- Carries five reagent tubes under a row of needles. The operator slides it in and out by hand, three times a minute.
- Datum: the tray's top face, below the middle needle.
- Needles: 37.5 apart in one row.
- Tubes: 10 across, 96 tall. Their mouths must stand 106 above the tray, and be within 3 mm of the needle's axis for the centring cones to catch them.
- Side ledges: inner faces 216 apart, 18 high, from 27 in front of the needle row to 23 behind.
- Back ledges: front faces 25 behind the row, 50 long, centred 70 to each side.
- It must not jam between the ledges when pushed in askew.
- Load: up to 34 N downward, shared by the tubes.
- Splashed with salt buffer, no lubricant.
- 60 a year, no moulds.

Jamming is the real problem. A plain block 215.5 long and 50 wide measures 221 across its diagonal, so between ledges 216 apart it would wedge when turned. I make the ends of the lower 19 mm arcs of one circle, 215.5 across. However it is turned, it has at least 0.5 of play. The flat rear face then squares it on the two back ledges. The upper part is a plain block 216 × 50, which passes 1 mm above the ledges.

Acetal slides on the tray without grease and doesn't rust. At 60 a year it is milled from plate.

The block is 38 high with pockets 28 deep, so the tubes stand on a 10 mm floor and their mouths are at 106. The pockets are 10.3 across. A tube can then lean about 0.9 at its mouth, well within the 3 mm that the cones catch, and 68 mm of it stays free to grip.

CAD program (FreeCAD, mm):

```python
"""Holder."""

import math

import FreeCAD as App
import Part
from FreeCAD import Vector

EDGE = 0.5  # edge breaks and lead-ins
PUMPS = 5
NEEDLE_PITCH = 37.5
NEEDLE_X = [(i - (PUMPS - 1) / 2) * NEEDLE_PITCH for i in range(PUMPS)]
TRAY_W = 236
HOLDER_L, HOLDER_W, HOLDER_H, HOLDER_EDGE = 216, 50, 38, 1
POCKET_D, POCKET_DEEP = 10.3, 28
LEDGE_W = 10
LEDGE_H = 18
CLIP = 1.5
HOLDER_FOOT_D, HOLDER_FOOT_H, HOLDER_FOOT_R = TRAY_W - 2 * LEDGE_W - 0.5, LEDGE_H + 1, 2


def seat_hole(d, depth, position, lead=EDGE):
    bore = Part.makeCylinder(d / 2, depth - lead, position - Vector(0, 0, depth))
    sink = Part.makeCone(d / 2, d / 2 + lead, lead, position - Vector(0, 0, lead))
    return bore.fuse(sink)


def break_rims(part, size=EDGE):
    """Chamfers the outlines of a plate's top and bottom faces."""
    faces = sorted(part.Faces, key=lambda f: f.CenterOfMass.z)
    return part.makeChamfer(size, faces[0].OuterWire.Edges + faces[-1].OuterWire.Edges)


def clipped(x, y, clip=CLIP):
    """Outline of a plate between two x and two y, with its corners clipped."""
    points = [
        Vector(x[0] + clip, y[0], 0),
        Vector(x[1] - clip, y[0], 0),
        Vector(x[1], y[0] + clip, 0),
        Vector(x[1], y[1] - clip, 0),
        Vector(x[1] - clip, y[1], 0),
        Vector(x[0] + clip, y[1], 0),
        Vector(x[0], y[1] - clip, 0),
        Vector(x[0], y[0] + clip, 0),
    ]
    return Part.Face(Part.makePolygon(points + points[:1]))


def across(size):
    return -size / 2, size / 2


def holder_outline():
    return clipped(across(HOLDER_L), across(HOLDER_W))


def holder_foot_outline():
    """Long straight sides, round ends and rounded corners between them."""
    r = HOLDER_FOOT_D / 2
    # centre of the corner rounding, touching both the side and the round end
    cy = HOLDER_W / 2 - HOLDER_FOOT_R
    cx = math.sqrt((r - HOLDER_FOOT_R) ** 2 - cy**2)
    angle = math.atan2(cy, cx)
    middle = (angle + math.pi / 2) / 2

    end = (r * math.cos(angle), r * math.sin(angle))
    mid = (cx + HOLDER_FOOT_R * math.cos(middle), cy + HOLDER_FOOT_R * math.sin(middle))
    side = (cx, HOLDER_W / 2)

    def at(point, sx, sy):
        return Vector(sx * point[0], sy * point[1], 0)

    curves = [
        Part.Arc(at(end, 1, -1), Vector(r, 0, 0), at(end, 1, 1)),
        Part.Arc(at(end, 1, 1), at(mid, 1, 1), at(side, 1, 1)),
        Part.LineSegment(at(side, 1, 1), at(side, -1, 1)),
        Part.Arc(at(side, -1, 1), at(mid, -1, 1), at(end, -1, 1)),
        Part.Arc(at(end, -1, 1), Vector(-r, 0, 0), at(end, -1, -1)),
        Part.Arc(at(end, -1, -1), at(mid, -1, -1), at(side, -1, -1)),
        Part.LineSegment(at(side, -1, -1), at(side, 1, -1)),
        Part.Arc(at(side, 1, -1), at(mid, 1, -1), at(end, 1, -1)),
    ]
    return Part.Face(Part.Wire([c.toShape() for c in curves]))


foot = holder_foot_outline().extrude(Vector(0, 0, HOLDER_FOOT_H))
plate = holder_outline().extrude(Vector(0, 0, HOLDER_H - HOLDER_FOOT_H))
plate.translate(Vector(0, 0, HOLDER_FOOT_H))
holder = foot.fuse(plate).removeSplitter()
holder = break_rims(holder, HOLDER_EDGE)
for x in NEEDLE_X:
    holder = holder.cut(seat_hole(POCKET_D, POCKET_DEEP, Vector(x, 0, HOLDER_H)))

result = holder
Part.show(result)
```
